A drone's clockwise rotors, seen from above, each have two of these folding blades, and the maker needs 900 a year. The pair must lift 160 N at no more than 3,900 rpm, from a motor with a 6 N m peak. Each blade turns on an 8 mm upright bush, 28 mm from the shaft. Its root has 6.7 mm of height between two plastic washers, and must pass a hub scallop of 14.35 mm radius about the pivot. Folded to either side, the root's flank stops against a flat of the hub, 13.85 mm from the pivot. An O-ring of 15 x 3 mm, squeezed to 2.35 mm against the lower washer, gives drag so that a folded blade stays put. The next rotor's shaft is 900 mm away, so the disc may be 850 mm at most. The blades fly in rain, and the maker cannot lay up laminates.

Without laminates, glass-filled PBT is the stiff choice that can be moulded in quantity and takes up little water. The blade reaches 366 mm from its pivot, for a disc of 788 mm. Its pitch angle falls from 20° at 76 mm out to 8.5° at the tip.

At full speed the blade beyond its root pulls on the neck with 0.074 kg x 0.196 m x (408 rad/s)² = 2.4 kN. The neck has about 104 mm², so it sees 23 MPa. Its edges are 3.6 mm thick there, and thin to 0.8 mm further out. Lift adds bending at the neck, which a whirl test must settle. The section stays 4.4 mm thick to 215 mm, for stiffness against flutter.

The root is 6.5 mm thick, which leaves 0.2 mm of play, and has a radius of 13.8 mm. A recess 2.15 mm deep in its underside holds the O-ring. The root has 1° of draft, and its gate is trimmed on a small flat, clear of the hub.

CAD program (CadQuery, mm):

```python
"""Blade CW."""

import math
import cadquery as cq

SIDES = (1, -1)
ROOT_T = 6.5
ROOT_R = 13.8
ROOT_L = 20
BUSH_D = 8
GATE_FLAT = 0.4
DRAG_FITTED = 2.35
BLADE_PLAY = 0.2
BLADE = [(18, 12.5, -12.5, 0, 4.4, 0), (30, 14, -14.5, 4, 4.4, 0), (50, 18, -21, 14, 4.4, -0.5), (76, 23, -33, 20, 4.4, -0.5), (110, 25, -36, 19, 4.4, -0.5), (160, 24, -34, 15.5, 4.4, -1.5),
         (215, 21, -29, 13, 4.4, -3.5), (270, 17, -25, 11, 4.2, -6), (322, 12, -20, 9.5, 3.3, -8.5), (352, 6, -16, 8.8, 2.3, -10), (366, -2, -10, 8.5, 1.4, -11)]
BLADE_LAND, NECK_LAND, NECK_BLEND, ROOT_RAMP, BLADE_CAMBER = 0.8, 3.6, (30, 76), 3, 0.035  # the edges are blunt at the neck, which carries 2,400 N


def ease(t):
    t = min(max(t, 0), 1)
    return t * t * (3 - 2 * t)


def blade_point(row, hand, share, side):
    """On a section, so far from the leading edge: side 1 is its back, -1 its face and 0 its middle line."""
    x, lead, trail, pitch, thick, height = row
    y = lead + (trail - lead) * share
    camber = BLADE_CAMBER * (lead - trail) * 4 * share * (1 - share) * min(pitch / 6, 1)
    swell = share ** 0.5 * (1 - share) ** 1.2 / 0.357
    land = NECK_LAND + (BLADE_LAND - NECK_LAND) * ease((x - NECK_BLEND[0]) / (NECK_BLEND[1] - NECK_BLEND[0]))
    return cq.Vector(x, hand * y, height + y * math.tan(math.radians(pitch)) + camber + side * (land + (thick - land) * swell) / 2)


hand = -1

shares = (0, 0.05, 0.15, 0.3, 0.5, 0.75, 1)
sections = []
for row in BLADE:
    back, face = ([blade_point(row, hand, share, side) for share in shares] for side in SIDES)
    sections.append(cq.Wire.assembleEdges([
        cq.Edge.makeSpline(back, parameters=shares),
        cq.Edge.makeLine(back[-1], face[-1]),
        cq.Edge.makeSpline(face, parameters=shares),
        cq.Edge.makeLine(face[0], back[0]),
    ]))
blade = cq.Solid.makeLoft(sections)

flat_x = GATE_FLAT - ROOT_R
flat_y = math.sqrt(ROOT_R ** 2 - flat_x ** 2)
diagonal = ROOT_R * math.sqrt(0.5)
piece = (
    cq.Workplane("XY")
    .moveTo(flat_x, -flat_y)
    .threePointArc((-diagonal, -diagonal), (0, -ROOT_R))
    .lineTo(ROOT_L - 1.5, -ROOT_R)
    .tangentArcPoint((1.5, 1.5))
    .lineTo(ROOT_L, ROOT_R - 1.5)
    .tangentArcPoint((-1.5, 1.5))
    .lineTo(0, ROOT_R)
    .threePointArc((-diagonal, diagonal), (flat_x, flat_y))
    .close()
    .extrude(ROOT_T / 2, taper=1)
    .mirror("XY", union=True)
)

# holds the drag ring
core_r, core_l = ROOT_R - 2.8, ROOT_L - 3.5
core_depth = DRAG_FITTED - BLADE_PLAY
core = (
    cq.Workplane("XY", origin=(0, 0, -ROOT_T / 2))
    .moveTo(0, -core_r)
    .lineTo(core_l - 2, -core_r)
    .tangentArcPoint((2, 2))
    .lineTo(core_l, core_r - 2)
    .tangentArcPoint((-2, 2))
    .lineTo(0, core_r)
    .threePointArc((-core_r, 0), (0, -core_r))
    .close()
    .extrude(core_depth, taper=2)
)
boss = cq.Workplane("XY", origin=(0, 0, -ROOT_T / 2)).circle(BUSH_D / 2 + 3.2).extrude(core_depth, taper=-2)
core = core.cut(boss)

# eases the root into the neck
for side in SIDES:
    ramp = (
        cq.Workplane("XZ")
        .polyline([(ROOT_L - ROOT_RAMP, side * ROOT_T / 2), (ROOT_L + ROOT_RAMP, side * (ROOT_T / 2 - 2.4)), (ROOT_L + ROOT_RAMP, side * ROOT_T / 2)])
        .close()
        .extrude(2 * ROOT_R, both=True)
    )
    piece = piece.cut(ramp)

bore = cq.Workplane("XY").circle((BUSH_D + 0.2) / 2).extrude(ROOT_T, both=True)
piece = piece.union(cq.Workplane(obj=blade)).cut(core).cut(bore)

result = piece
```
